- Design the conductor that brings the inner end of a low-voltage foil winding up and out of its coil, to the bar that forms the star point.
- Heights count from the lower edge of the foil's paper, 2.5 mm below the copper, distances forward from the limb's axis.
- The foil is copper, 430 mm high with its edge paper. It starts on this part, which stands against the winding tube's front at 109 mm.
- Above the coil it leaves through a gap 44 mm wide in the end ring.
- It must pass forward between another conductor, whose top is at 454 mm there, and a steel clamp, whose underside is at 474 mm and can sink by 5 mm. The clamp reaches forward to 156 mm. The other conductor rises again farther forward, with its back face at 206 mm.
- The star bar is 40 mm wide and 6 mm thick and lies against its front face at 180 mm, with an M12 bolt at 506 mm.
- It carries 577 A, and 14.4 kA for 2 s. The other conductor is at 231 V; this one is near earth potential.
- It works in oil. Three a transformer, 900 a year.

The foil has to be joined along its whole height, so the riser is a straight copper bar there, cold-welded to the foil's first edge. Its surface stays bare for that weld.

The bar is 40 x 6 mm. It carries 577 / 240 = 2.4 A/mm², and 14,400 / 240 = 60 A/mm² in a short circuit, which warms copper by some 45 K in 2 s. The 40 mm width leaves 2 mm a side in the end ring's gap.

Two bends step it forward by 65 mm. The step is 6 mm thick and lies 6 mm above the other conductor and 8 mm below the clamp. If the clamp sinks by its full 5 mm, 3 mm remains, which is enough for a bar near earth potential. The inside radius is 8 mm, more than the bar's thickness.

The upper leg stands 18 mm clear of the clamp's front and 26 mm behind the other conductor, which leaves 20 mm in front of the star bar for the bolt's end. It ends 20 mm above the M12 bolt, so bar and riser overlap on a full 40 x 40 mm. The hole is 13.5 mm.

The model, in build123d:

```python
"""Star riser. z counts from the lower edge of the foil's paper, y from the limb's axis; forward is -y."""

from build123d import *

CLEAR = {4: 4.5, 5: 5.5, 8: 9, 10: 11, 12: 13.5, 16: 17.5, 20: 21}
BASE_H = 80
PAN_T = 5  # the tank's floor
FLOOR_Z = BASE_H + PAN_T
BUFFER_GAP = 6  # between the tank's floor and the core's feet
WINDOW_H = 470
PACKETS = [(140, 100), (130, 128), (115, 154), (95, 176), (70, 192), (40, 206)]  # sheet width, stack over both packets
CORE_W = PACKETS[0][0]
FOOT_T = 12
FOOT_Z = FLOOR_Z + BUFFER_GAP
FOOT_TOP = FOOT_Z + FOOT_T
FOOT_PAD_T = 4
CORE_Z = FOOT_TOP + FOOT_PAD_T
MID_Z = CORE_Z + CORE_W + WINDOW_H / 2
LV_H = 430
BAR_W = 40
BAR_T = 6
BAR_R = 8
RISER_FROM = MID_Z - LV_H / 2
STAR_RISER = (-112, MID_Z + 248, -177, MID_Z + 311)  # y in the coil, height of the step, y outside, top; both heights count from the transformer's underside


def outline(points, plane=Plane.XY):
    """A closed outline; a third number rounds that corner."""
    with BuildSketch(plane) as sketch:
        with BuildLine():
            Polyline([p[:2] for p in points], close=True)
        make_face()
        for u, v, radius in [p for p in points if len(p) == 3]:
            fillet(sketch.vertices().sort_by_distance((u, v, 0))[0], radius)
    return sketch.sketch


def bent_section(middle, thickness, radius, plane=Plane.YZ):
    """The section of a strip that is bent along a middle line, with one inside radius."""
    points = [Vector(*p) for p in middle]
    ways = [(b - a).normalized() for a, b in zip(points, points[1:])]
    sides = {1: [], -1: []}
    for point, before, after in zip(points, ways[:1] + ways, ways + ways[-1:]):
        mitre = Vector(0, 0, 1).cross(before + after) * (thickness / 2 / (1 + before.dot(after)))
        turn = before.cross(after).Z
        for side, corners in sides.items():
            corner = point + mitre * side
            rounding = [radius if turn * side > 0 else radius + thickness] if abs(turn) > 1e-6 else []
            corners.append((corner.X, corner.Y, *rounding))
    return outline(sides[-1] + sides[1][::-1], plane)


def riser_line(inside, step, outside, top):
    """The bar's middle in y and z: up through the coil, out under the clamp, and up again."""
    return [(inside, 0), (inside, step - RISER_FROM), (outside, step - RISER_FROM), (outside, top - RISER_FROM)]


def riser(*sizes):
    with BuildPart() as piece:
        extrude(bent_section(riser_line(*sizes), BAR_T, BAR_R), BAR_W / 2, both=True)
        with Locations(Plane.XZ), Locations((0, sizes[-1] - BAR_W / 2 - RISER_FROM)):  # bar end 40
            Hole(CLEAR[12] / 2)
    return piece.part


result = riser(*STAR_RISER)
```
